Please design the turret side plate that holds one end of a breaker boom's pivot and also carries the valves. Datum: slew axis and floor, x forward, z up.

It is welded to a deck whose top is at z 671 and which ends at x 375. Two turned eyes are welded through it: 86 outside at (-60, 1110) for the boom, and 80 outside at (290, 845) for its cylinder. A manifold needs four M8 threads at x -140 and 80, z 840 and 920.

Weld-on tube and hose clamps, 30 long in x, sit at (385, 856) and (385, 904), each 42 high, and at (-115, 1257), 67 high. Two cover brackets, 40 wide, end on it at (185, 1041) and (-110, 1199). Two cross webs, 20 thick, are welded to its inner face at x -110 and 90, and reach up to z 951.

The cylinder pushes with 63 kN on this side of the turret, and the boom's eye answers with about the same. At the deck that makes 26 kN m in the plate's plane. 40 a year.

Everything lies in one plane, so this is a single laser-cut plate of S355, with the M8 holes drilled and tapped in a jig afterwards.

I make it 25 thick. It stands on 552 mm of deck, from x -190 to 362, so 26 kN m gives 26,000,000 / (25 × 552² / 6) = 20 MPa at the weld. That is low on purpose, because a hammer shakes the joint. The M8 screws, which reach 10 mm in, also find thread enough. Their four holes are blind, drilled 18 deep and tapped 14: if they went right through, the two at x 80 would come out half under the front web, in the line of its weld. The drill's tip leaves 5 mm of plate there.

The plate narrows upward from the cylinder's eye to the boom's eye, and its main top edge is at 1,210, which leaves 57 mm of metal over the upper hole. Both holes are 0.4 larger than their eyes for the weld.

The clamps fall outside that shape. Two ears cut in the same piece carry them: one runs forward to 405, the other up to 1,296. That saves separate brackets and their welds.

The part in OpenSCAD (millimetres):

```openscad
// Valve cheek, drawn lying down: X runs forward from the slew axis, Y up from the floor (the brief's z), and z = 0 is the outer face, which carries the valves.

$fn = 180;
eps = 0.1;

FOOT_PIN = [-60, 1110];
LIFT_BASE = [290, 845];
WELD_GAP = 0.2;
PITCH = 1.25;  // M8
BASE_T = 25;
CONE_H = 512;
FLANGE_T = 40;
SEAT_DEPTH = 3;
CONE_TOP = BASE_T + CONE_H;
SEAT = CONE_TOP + FLANGE_T - SEAT_DEPTH;
RING_H = 60;
RING_STEP = 10;
DECK_Z = SEAT + RING_H + RING_STEP - SEAT_DEPTH;
DECK_T = 30;
DECK_TOP = DECK_Z + DECK_T;
CHEEK_T = 25;
// for the feed's clamps
NECK_EAR = [[362, 815, 15], [405, 828, 15], [405, 932, 15], [304, 932, 60]];
HOSE_EAR = [[-85, 1210, 15], [-90, 1296, 15], [-140, 1296, 15], [-172, 1150, 80]];
VALVE_CHEEK = concat(
    [[-190, DECK_TOP], [362, DECK_TOP]],
    NECK_EAR,
    [[225, 975, 60], [165, 1210, 80]],
    HOSE_EAR
);
ANCHOR_OD = 80;
MANIFOLD_AT = [30, 880];
MANIFOLD_SCREWS = [for (x = [-110, 110], y = [-40, 40]) [x, y]];
RING_OD = 86;

function xy(p) = [p[0], p[1]];
function unit(v) = v / norm(v);

// The arc that rounds corner p, between its neighbours a and b, by radius r.
function rounded(a, p, b, r) =
    let (
        u = unit(a - p),
        v = unit(b - p),
        half = acos(u * v) / 2,
        centre = p + unit(u + v) * r / sin(half),
        start = p + u * r / tan(half) - centre,
        from = atan2(start[1], start[0]),
        turn = (u[1] * v[0] - u[0] * v[1] > 0 ? 1 : -1) * (180 - 2 * half),
        n = max(2, ceil(abs(turn) * $fn / 360))
    )
    [for (i = [0 : n]) centre + r * [cos(from + turn * i / n), sin(from + turn * i / n)]];

// A face through corners [x, y] or [x, y, radius].
module outline(corners) {
    n = len(corners);
    polygon([
        for (k = [0 : n - 1])
            each len(corners[k]) > 2
                ? rounded(xy(corners[(k + n - 1) % n]), xy(corners[k]), xy(corners[(k + 1) % n]), corners[k][2])
                : [corners[k]]
    ]);
}

// A cut plate on z = 0 with round holes [x, y, d].
module plate(corners, t, holes = []) {
    linear_extrude(t)
        difference() {
            outline(corners);
            for (h = holes)
                translate(xy(h)) circle(d = h[2]);
        }
}

// The room that a drill and tap take, going up from z = 0.
module tapped(d, pitch, length, depth) {
    drill = round((d - pitch) * 10) / 10;
    rotate_extrude()
        polygon([
            [0, -2],
            [d / 2, -2],
            [d / 2, length],
            [drill / 2, length],
            [drill / 2, depth],
            [0, depth + 0.3 * drill]
        ]);
}

module make_cheek(corners) {
    plate(corners, CHEEK_T, [
        [FOOT_PIN[0], FOOT_PIN[1], RING_OD + 2 * WELD_GAP],
        [LIFT_BASE[0], LIFT_BASE[1], ANCHOR_OD + 2 * WELD_GAP]
    ]);
}

difference() {
    make_cheek(VALVE_CHEEK);
    // blind, as the front web is welded on behind two of them
    for (s = MANIFOLD_SCREWS)
        translate([-MANIFOLD_AT[0] - s[0], MANIFOLD_AT[1] + s[1], 0])
            tapped(8, PITCH, 14, 18);
}
```
